This part joins a drone's arm to its hub and lets the arm fold down by 85 degrees. All sizes are from the hinge pin, 5 mm in diameter, in a fork 33.2 mm wide. The arm is a 28 mm tube that rises outward at 8 degrees, its axis 20 mm above the pin. Raised, the part bears on an upright face 2 mm inboard of the pin, between 28 and 37 mm above it. The hub's top plate lies from 37 to 38.5 mm up, with a notch 24 mm wide; above it a hook turning about an upright axis 8 mm inboard must find something to draw inward. The hook's groove is 5.4 mm deep and starts 5.7 mm off that axis; its outer wall, 11.2 mm in radius at the mouth, leans in by 8 degrees toward the top, and its centre lies 0.6 mm off the axis, outboard when open and to one side when shut, so that it draws inward as it turns. The hub's lower plate has its top 7 mm below the pin and reaches 2 mm outboard of it. Folded, the part lands on an upright flat 6 mm outboard of the pin, which starts 8.5 mm below it and is at least 4 mm high. A rotor lifts with 50 N, 418 mm out. Three leads of up to 3.2 mm pass into the tube. The yearly need is 1,800.

The rotor's 50 N at 418 mm makes 20.9 N m, which the back of the part turns into about 650 N on the hub's face. With a wall of only 2 mm round the tube, I choose 7075-T6, milled from a block: the two sides first, then the bore from the end.

The tube sits 35 mm deep in a 28.1 mm bore, bonded, with a 3 mm cross pin as well. Behind it a 22 mm bore takes the leads and a rubber grip.

The back is cut 8 degrees off square to the arm, so it stands upright and lies flat on the hub when the arm is up. Its shoulders stop 0.3 mm under the top plate. Only a lug 6 mm wide goes on through the notch, 5 mm above the plate, for the hook.

Under the boss a pad, 14 mm wide and 10 long, is angled to meet the folded stop flat.

The model, in CadQuery:

```python
"""Root socket. About its hinge pin, x along the arm. Its back is upright when the arm is up, and bears on the hub's upright face."""

import math
import cadquery as cq

LEAD_IN = 0.4
PIN_PRESS = 0.02
CROSS_PIN = 3
PLATE = 1.5
DECK_Z, HUB_GAP = 406, 44  # top of the lower plate, room between the plates
ROOF_Z = DECK_Z + HUB_GAP + PLATE
BRIDGE_OUT = 156
FOLD_R, FOLD_H, FOLD_PIN, FOLD_ANGLE = 158, 7, 5, 85
FOLD_STOP_R, FOLD_PAD_W, FOLD_PAD_L = 164, 14, 10  # folded, a pad under the socket lands on a flat at this radius from the hub's axis
RISE = 8
ARM_D = 28
ARM_OVER_PIN = 20
SOCKET_W, SOCKET_D, SOCKET_ROOT, SOCKET_END, KNUCKLE_R, CROSS_PIN_X = 33, 32, 8, 43, 5.5, 30
LEADS_BORE = 22
LUG_W, LUG_H = 6, 5  # the lug stands this far over the top plate


def polar(r, degrees):
    return r * math.cos(math.radians(degrees)), r * math.sin(math.radians(degrees))


def turn(point, degrees):
    c, s = polar(1, degrees)
    return point[0] * c - point[1] * s, point[0] * s + point[1] * c


def bearing_of(a, b):
    """Direction from a to b, in degrees."""
    return math.degrees(math.atan2(b[1] - a[1], b[0] - a[0]))


PAD_NORMAL = polar(1, FOLD_ANGLE - RISE)
HEEL, TOE = ((x, (FOLD_STOP_R - FOLD_R - x * PAD_NORMAL[0]) / PAD_NORMAL[1]) for x in (SOCKET_ROOT, SOCKET_ROOT + FOLD_PAD_L))
HEEL_START = polar(KNUCKLE_R, bearing_of((0, 0), HEEL) - math.degrees(math.acos(KNUCKLE_R / math.hypot(*HEEL))))

back, top, lug_top = BRIDGE_OUT - FOLD_R, HUB_GAP - FOLD_H - 0.3, ROOF_Z + LUG_H - DECK_Z - FOLD_H
front = SOCKET_ROOT / math.cos(math.radians(RISE)) - lug_top * math.tan(math.radians(RISE))
foot = FOLD_PAD_W / 2, TOE[1] - ARM_OVER_PIN
tangent = polar(SOCKET_D / 2, bearing_of((0, 0), foot) + math.degrees(math.acos(SOCKET_D / 2 / math.hypot(*foot))))
neck = turn((back, math.sqrt(KNUCKLE_R**2 - back**2)), -RISE)  # where the back meets the knuckle

socket = (
    cq.Workplane("XZ")
    .moveTo(*turn((back, lug_top), -RISE))
    .lineTo(*neck)
    .threePointArc(polar(KNUCKLE_R, 225), HEEL_START)
    .lineTo(*HEEL)
    .lineTo(*TOE)
    .lineTo(TOE[0], ARM_OVER_PIN)
    .lineTo(SOCKET_ROOT, ARM_OVER_PIN)
    .lineTo(*turn((front, lug_top), -RISE))
    .close()
    .extrude(SOCKET_W / 2, both=True)
)
socket = socket.edges("|Y").edges(cq.selectors.NearestToPointSelector((neck[0], 0, neck[1]))).fillet(4.5)
socket = socket.edges("|Y").edges(cq.selectors.NearestToPointSelector((HEEL[0], 0, HEEL[1]))).fillet(2.1)

# the pad's flanks run into the boss
flanks = (
    cq.Workplane("YZ", origin=(SOCKET_ROOT, 0, ARM_OVER_PIN))
    .rect(2 * SOCKET_W, 2 * ARM_OVER_PIN)
    .polyline([foot, tangent, (-tangent[0], tangent[1]), (-foot[0], foot[1])])
    .close()
    .extrude(FOLD_PAD_L)
)
socket = socket.cut(flanks)

for s in (1, -1):  # its shoulders pass under the top plate
    shoulder = (
        cq.Workplane("XZ", origin=(0, s * LUG_W / 2, 0))
        .polyline([turn(p, -RISE) for p in ((-10, top), (20, top), (20, top + 20), (-10, top + 20))])
        .close()
        .extrude(-s * SOCKET_W)
    )
    socket = socket.cut(shoulder)


def along_arm(d, length):
    """A cylinder on the arm's axis, from the socket's root."""
    return cq.Workplane("YZ", origin=(SOCKET_ROOT, 0, ARM_OVER_PIN)).circle(d / 2).extrude(length)


socket = (
    socket.union(along_arm(SOCKET_D, SOCKET_END - SOCKET_ROOT))
    .cut(along_arm(ARM_D + 0.1, SOCKET_END - SOCKET_ROOT))
    .faces(">X")
    .edges(cq.selectors.RadiusNthSelector(0))
    .chamfer(LEAD_IN)
    .cut(along_arm(LEADS_BORE, -15))
)

hinge_pin = cq.Workplane("XZ").circle((FOLD_PIN + 0.05) / 2).extrude(SOCKET_W, both=True)
socket = (
    socket.cut(hinge_pin)
    .faces("<Y")
    .edges(cq.selectors.NearestToPointSelector((0, -SOCKET_W / 2, 0)))
    .chamfer(LEAD_IN)
)

cross_pin = (
    cq.Workplane("XZ")
    .center(CROSS_PIN_X, ARM_OVER_PIN)
    .circle((CROSS_PIN - PIN_PRESS) / 2)
    .extrude(SOCKET_D, both=True)
)
result = socket.cut(cross_pin)
```
